The carrier joins a mower blade to its 25 mm spindle, which has an 8 mm key, 22 mm long, starting 16 mm below the lower bearing's face; that face is the datum. It must rest on the bearing's inner ring, pass through a retaining ring of 46 mm inside diameter and hold the blade's top face 69 mm below the datum, while the bearing housing around it ends at 7 mm with an outside diameter of 66 mm. The blade has a bolt hole in the middle and two 8.4 mm holes 56 mm apart, may take 69 N m at 2,800 rpm, and throws wet grass that likes to wind round anything turning: 1,200 carriers a year.

Grass and the blade's torque shape this piece. It is turned from S235 bar and zinc-plated.

A 40 mm neck passes the retaining ring with 3 mm to spare all round. Just below the housing a rim of 70 mm turns 2 mm clear of its end. It overlaps the housing's edge by 2 mm, so grass can't wind straight into the bearing. From there the body narrows to 44 mm, which still leaves 6 mm of wall behind the keyway.

The blade sits against a 70 mm flange, 12 mm thick. Two 8 mm pins pressed into it drive the blade, so the torque doesn't hang on the centre bolt's friction. At 69 N m each pin carries 69 / 0.056 = 1.2 kN, or 25 MPa in shear. Their holes go right through, so a sheared pin can be driven out.

CAD program (CadQuery, mm):

```python
"""Blade carrier. Its rim keeps grass from winding into the bearing; two pins drive the blade.

z runs down towards the blade; the datum, the lower bearing's face, lies at z = 63.
"""

import cadquery as cq

HOUSING_L = 70
BEARING_SPAN = 48
DECK_Z = 280
DECK_T = 3
CUT_HEIGHT = 140
BLADE_T = 5
KEYS = {6: (6, 3.5, 2.8), 6.35: (6.35, 3.6, 3), 8: (7, 4, 3.3)}       # DIN 6885 and 1/4 inch, by width: height, depth in shaft and in hub

UNDER_DECK = DECK_Z - DECK_T
HUB_FROM = BEARING_SPAN + 15
BLADE_Z = UNDER_DECK - CUT_HEIGHT - BLADE_T
BLADE_PINS = [(x, 0) for x in (-28, 28)]

# Half section: hub, rim, neck and blade flange around the bore
part = (
    cq.Workplane("XZ")
    .polyline([
        (25 / 2, HUB_FROM),
        (40 / 2, HUB_FROM), (40 / 2, HOUSING_L + 2),
        (70 / 2, HOUSING_L + 2), (70 / 2, HOUSING_L + 6),
        (44 / 2, HOUSING_L + 6), (44 / 2, BLADE_Z - 12),
        (70 / 2, BLADE_Z - 12), (70 / 2, BLADE_Z),
        (25 / 2, BLADE_Z),
    ])
    .close()
    .revolve(360, (0, 0, 0), (0, 1, 0))
)

# Break the outer edges, but not the inside corners at the hub and neck
part = (
    part.edges("%CIRCLE")
    .filter(lambda e: e.radius() > 30 or e.Center().z < HUB_FROM + 1 or e.Center().z > BLADE_Z - 1)
    .chamfer(0.5)
)

# Keyway
part = part.cut(
    cq.Workplane("XY", origin=(0, 0, HUB_FROM))
    .box(25 / 2 + KEYS[8][2], 8, BLADE_Z - HUB_FROM, centered=(False, True, False))
)

# Holes for the blade pins
part = (
    part.copyWorkplane(cq.Workplane("XY", origin=(0, 0, BLADE_Z)))
    .pushPoints(BLADE_PINS)
    .hole(8, 13)
)

result = part
```
